Design the shelf that carries the electronics above the camera of a survey drone. It spans 182 mm, from the front face of a forward frame to the front face of a rear frame, with its top at a set level. The forward frame, 3 mm thick, supports it from below and has a 40 mm tab on the centre line; the rear frame, equally thick, has two slots of 40.2 x 3.2 mm, 40 mm either side. A power board stands on four M3 standoffs at 114 x 94 mm, centred 112 mm behind the front edge, and an autopilot on a 90 x 40 mm pad centred 30 mm behind it. Two camera leads go down 170 mm behind that edge, 8 mm to one side and 26 mm to the other. Drain hoses of 5 mm pass 79.5 mm either side of centre. The load is about 0.4 kg at 5 g in a hard landing, and 150 shelves are needed a year.

About 20 N on a short span calls for no more than a 3 mm plywood sheet, cut on the laser.

The deck is 152 mm wide, so its edges stop 1 mm short of the drain hoses. A notch of 40.2 mm in the front edge drops over the forward frame's tab, and two 40 mm tabs at the back enter the rear frame and end flush with its far face. The deck thus locates itself before it is bonded.

Under the power board I cut a window of 96 x 86 mm. The board hangs on its corners, so the wood below its middle can be spared: the 28 mm strips left on either side bear all 20 N at mid-span with 11 MPa, well within birch plywood's strength along its face grain, which runs fore and aft. The four 3.4 mm holes for the standoffs' screws keep almost 13 mm of wood between them and the window's rounded corners.

A slot of 70 x 10 mm near the rear edge lets the camera's leads down. The front part stays whole, as the autopilot's pad sticks to it.

CAD program (build123d, mm):

```python
"""Avionics deck.

y runs aft from the fuselage's nose, so the deck's front edge lies at y = 356; z = 0 is its underside.
"""

from build123d import *

PLY = 3
MAIN_Y = 356
REAR_Y = 538
DECK_HALF = 76
TAB = 40
BOARD_Y = 468
BOARD_HOLES = (114, 94)
SIDES = (1, -1)  # left, right


def grid(width, length, y=0):
    return [(a * width / 2, y + b * length / 2) for a in SIDES for b in SIDES]


with BuildPart() as deck:
    with BuildSketch():
        with Locations((0, (MAIN_Y + REAR_Y) / 2)):
            Rectangle(2 * DECK_HALF, REAR_Y - MAIN_Y)
        with Locations((0, MAIN_Y + PLY / 2)):
            Rectangle(TAB + 0.2, PLY + 0.2, mode=Mode.SUBTRACT)
        with Locations((-TAB, REAR_Y), (TAB, REAR_Y)):
            Rectangle(TAB, 2 * PLY)
        with Locations((0, BOARD_Y)):
            RectangleRounded(BOARD_HOLES[0] - 18, BOARD_HOLES[1] - 8, 12, mode=Mode.SUBTRACT)
        with Locations((0, REAR_Y - 12)):
            SlotOverall(70, 10, mode=Mode.SUBTRACT)  # camera leads
        with Locations(*grid(*BOARD_HOLES, BOARD_Y)):
            Circle(1.7, mode=Mode.SUBTRACT)
    extrude(amount=PLY)

result = deck.part
```
